The fixed wing at each end of the rover reaches far out over the leg, and needs a prop beneath its outer end. Coordinates are x outwards from the centre line, y lengthwise from the middle (nose negative), z up from the ground.

The prop stands on a level seat on the nose at z = 376, x 75 to 91, y −402 to −368, with an M3 thread at (85, −385). It meets the wing's underside at (243, −355), z = 439, where the surface slopes down outwards by 3.8°. An M3 screw comes down through the wing there and needs a thread. The wing's outer edge is at x = 310, and its inner screws hold it at x = 45.

The leg rises beneath. The raised wishbone's top runs from z = 372 at x = 142 to 387 at x = 214. Its housing has its top at 400 at x = 242 and 424 at x = 270, for y beyond −365.

Someone may press on the wing with 50 N. Four a year.

Wing and prop make a triangle, so a load on the wing's end mostly pushes along the prop. The wing runs on past the prop, so 50 N at its very edge puts about 67 N on the prop. That rises 63 mm over 158, about 22°, so the thrust is 67 / sin 22° = 179 N. Its line passes about 17 mm above the thinnest section, some 30 by 13 mm, and bends it to about 4 MPa, so nylon is ample. The shape bends in two directions round the leg, which is awkward to mill and easy to sinter, so PA12 it is.

The underside climbs just above the raised wishbone. In plan the bar swings from y = −385 at the foot towards −350 at the tip, away from the housing, and narrows from 34 to 28 mm. Near the wing it turns steeply upwards, and its top is cut to the wing's curve so it bears over the whole face.

The foot has a clearance hole with a sunk seat 5 mm above the nose. The top has a 4 mm hole for a heat-set M3 insert, since threads in nylon wear out. Long edges are rounded to 3 mm.

The part in CadQuery (millimetres):

```python
"""Left strut."""

import math
import cadquery as cq

WHEELBASE = 770
LEG_Y = WHEELBASE / 2
CLEAR = {2.5: 2.9, 3: 3.4, 4: 4.5, 5: 5.5}
INSERT_L = 5
EDGE_R = 3
STRUT_SIDE = [(75, 390), (104, 387), (222, 419), (226, 450), (262, 450), (246, 414), (124, 367), (92, 376), (79, 376)]
STRUT_PLAN = [(70, -402), (124, -402), (265, -364), (265, -336), (124, -368), (70, -368)]
STRUT_FOOT, STRUT_TOP, STRUT_SEAT = (85, -LEG_Y, 376), (243, -355), 5
DECK_R = 3700
DECK_TOP = 451
WING_T = 4


def drilled(place, d, depth):
    return cq.Workplane(cq.Plane(place)).circle(d / 2).extrude(-depth)


def on_arch(x, y, radius=DECK_R):
    """A place on the deck's arch, square to it."""
    angle = math.degrees(math.asin(x / DECK_R))
    return cq.Location((0, y, DECK_TOP - DECK_R), (0, 1, 0), angle) * cq.Location((0, 0, radius))


x, y, z = STRUT_FOOT
foot = cq.Location((x, y, z + 20))
side = STRUT_SIDE[::-1]
plan = cq.Workplane("XY", origin=(0, 0, z - 20)).polyline(STRUT_PLAN).close().extrude(110)
below_wing = (
    cq.Workplane("XZ", origin=(0, -LEG_Y, DECK_TOP - DECK_R))
    .circle(DECK_R - WING_T)
    .extrude(60, both=True)
)

strut = (
    cq.Workplane("XZ", origin=(0, -LEG_Y, 0))
    .polyline(side)
    .close()
    .extrude(-60)
    .polyline(side)
    .close()
    .extrude(60)
    .intersect(plan)
)
flanks = strut.faces().filter(lambda f: abs(f.normalAt().y) > 0.9)
strut = (
    flanks.edges()
    .filter(
        lambda e: x < e.Center().x
        and e.Center().z < DECK_TOP - 10
        and e.Length() > 15
        and abs(e.tangentAt(0.5).x) > 0.01
    )
    .fillet(EDGE_R)
    .intersect(below_wing)
    .cut(drilled(foot, CLEAR[3], 20))
    .cut(drilled(foot, 6.5, 20 - STRUT_SEAT))
    .cut(drilled(on_arch(*STRUT_TOP, DECK_R - WING_T), 4, INSERT_L + 2.5))
)

result = strut
```
